This body carries the seat of an air safety valve and screws into a raw-faced G1/2 port (ISO 228-1), 12 mm deep, with a 21 mm open spanner at up to 40 N m. Measured up from the seat face, a 10.9 mm piston with an 8.8 mm sealing bead stands from 0.3 to 11.3 mm and lifts 4.5 mm; an M16 x 1 screw reaches down to 15 mm and may go 2 mm deeper; a 19 mm locknut clamps the top end at 20 mm; and a peg at 10.5 mm has its 4 mm, 118° shoulder 8.95 mm from the axis and its 3.53 mm press spigot ending at 5.75 mm. It must pass 2,500 l/min of free air sideways at 10.8 bar, hold 12 bar at 150 °C, weigh at most 55 g and keep the seat within 28 mm of the inlet end; 100,000 are made yearly.

The piston has to be guided without throttling the air, so I separate the two jobs. A 15 mm chamber surrounds the lower part of the piston, and an 11 mm H8 bore guides it from 6 to 13 mm above the seat. Two 5 mm vents leave the chamber on opposite sides; their 39.3 mm² slightly exceeds the 7 mm seat bore.

The inlet is drilled to 15 mm for 18 mm, which saves about 22 g over a 7 mm passage. The 1.8 mm wall under the thread root sees about 54 MPa at 40 N m. The thread stops 1.5 mm before the hexagon and seals with tape, as the port has no face.

I hot forge the body hollow in CW617N brass, which is free of casting pores. The cross holes are drilled before boring, so no burr stays inside. The top thread ends in a 16.2 mm relief, and the 18.5 mm barrel stays inside the nut's flats.

The model, in FreeCAD:

```python
"""Body; heights count up from the inlet end, which is 21.5 mm below the seat face."""

import FreeCAD as App
import Part
from FreeCAD import Vector
from math import cos, radians, sin, tan

EDGE, BEVEL, DRILL_POINT = 0.3, 30, 118
INLET_D = 20.955
INLET_L = 9
INLET_CHAMFER = 1.3
HEX_AF, HEX_H, HEX_CORNER, HEX_FACE = 21, 4.5, 24, 21.4
BARREL_D, BODY_L = 18.5, 41.5
THROAT_D, THROAT_L = 15, 18  # inlet passage; the wall round it bears 40 N m
SEAT_BORE, SEAT_Z = 7, 21.5  # flat seat; its bore is smaller than the two vents and passes about 3400 l/min
CHAMBER_D = 15  # ring round the disc that keeps both vents open at any lift
GUIDE_D, GUIDE_Z, GUIDE_TOP = 11, 27.5, 34.5  # bored H8; it guides the disc and parts the chamber from the spring's room
FINE_D = 16
RELIEF_D, FINE_Z = 16.2, 36.5  # relief behind the thread
VENT_D, VENT_Z, VENT_DEPTH = 5, 24.5, 2.3
VENT_ANGLES = (85, 265)
PEG_Z, PEG_ANGLE = 32, 10
PEG_HOLE, PEG_DEPTH, PEG_SINK = 3.5, 5, 0.3  # reamed H7, with a sunk seat for the peg's shoulder
PEG_D = 4

ORIGIN, X_AXIS, Z_AXIS = Vector(0, 0, 0), Vector(1, 0, 0), Vector(0, 0, 1)


def half(*points):
    """Half a section, from (diameter, height) pairs."""
    corners = [Vector(d / 2, 0, z) for d, z in points]
    return Part.Face(Part.makePolygon(corners + corners[:1]))


def point_depth(d):
    """Depth of a drill's cone."""
    return d / 2 / tan(radians(DRILL_POINT / 2))


def bevel_depth(corner_d, face_d):
    """Depth of the bevel at a hexagon's corner."""
    return (corner_d - face_d) / 2 * tan(radians(BEVEL))


def radial(angle, r, z):
    """A place at radius r with its z pointing outward; the angle counts from +y toward +x."""
    turn = App.Placement(ORIGIN, App.Rotation(Z_AXIS, -angle))
    return turn * App.Placement(Vector(0, r, z), App.Rotation(X_AXIS, -90))


def hexagon(af, height, corner_d, face_d):
    """A hexagon on z = 0 with a corner on +y; its corners are turned off and bevelled on both faces."""
    bevel = bevel_depth(corner_d, face_d)
    r = af / 2 / cos(radians(30))
    turned = half(
        (0, 0), (face_d, 0), (corner_d, bevel), (corner_d, height - bevel), (face_d, height), (0, height)
    ).revolve(ORIGIN, Z_AXIS, 360)
    corners = [Vector(r * cos(radians(a)), r * sin(radians(a)), 0) for a in range(30, 390, 60)]
    prism = Part.Face(Part.makePolygon(corners + corners[:1])).extrude(Vector(0, 0, height))
    return prism.common(turned)


def drilled(d, depth):
    """The room that a drill leaves below z = 0."""
    return half((0, 0), (0, -depth - point_depth(d)), (d, -depth), (d, 0)).revolve(ORIGIN, Z_AXIS, 360)


body = half(
    (0, 0), (INLET_D - 2 * INLET_CHAMFER, 0), (INLET_D, INLET_CHAMFER), (INLET_D, INLET_L),
    (BARREL_D, INLET_L), (BARREL_D, BODY_L), (0, BODY_L)
).revolve(ORIGIN, Z_AXIS, 360)
body = body.fuse(hexagon(HEX_AF, HEX_H, HEX_CORNER, HEX_FACE).translated(Vector(0, 0, INLET_L)))

# seat, chamber, guide, relief and thread
bore = half(
    (0, 0), (SEAT_BORE, 0), (SEAT_BORE, SEAT_Z), (CHAMBER_D, SEAT_Z), (CHAMBER_D, GUIDE_Z), (GUIDE_D, GUIDE_Z),
    (GUIDE_D, GUIDE_TOP - EDGE), (GUIDE_D + 2 * EDGE, GUIDE_TOP), (RELIEF_D, GUIDE_TOP), (RELIEF_D, FINE_Z),
    (FINE_D, FINE_Z), (FINE_D, BODY_L), (0, BODY_L)
).revolve(ORIGIN, Z_AXIS, 360)
body = body.cut(bore).cut(drilled(THROAT_D, THROAT_L).rotated(ORIGIN, X_AXIS, 180))

for angle in VENT_ANGLES:
    vent = drilled(VENT_D, VENT_DEPTH)
    vent.Placement = radial(angle, BARREL_D / 2, VENT_Z)
    body = body.cut(vent)

peg = radial(PEG_ANGLE, BARREL_D / 2, PEG_Z)
sink = drilled(PEG_D, PEG_SINK)
sink.Placement = peg
body = body.cut(sink)
body = body.cut(Part.makeCylinder(PEG_HOLE / 2, PEG_DEPTH, peg.Base, peg.Rotation.multVec(Vector(0, 0, -1))))

result = body.removeSplitter()
Part.show(result)
```
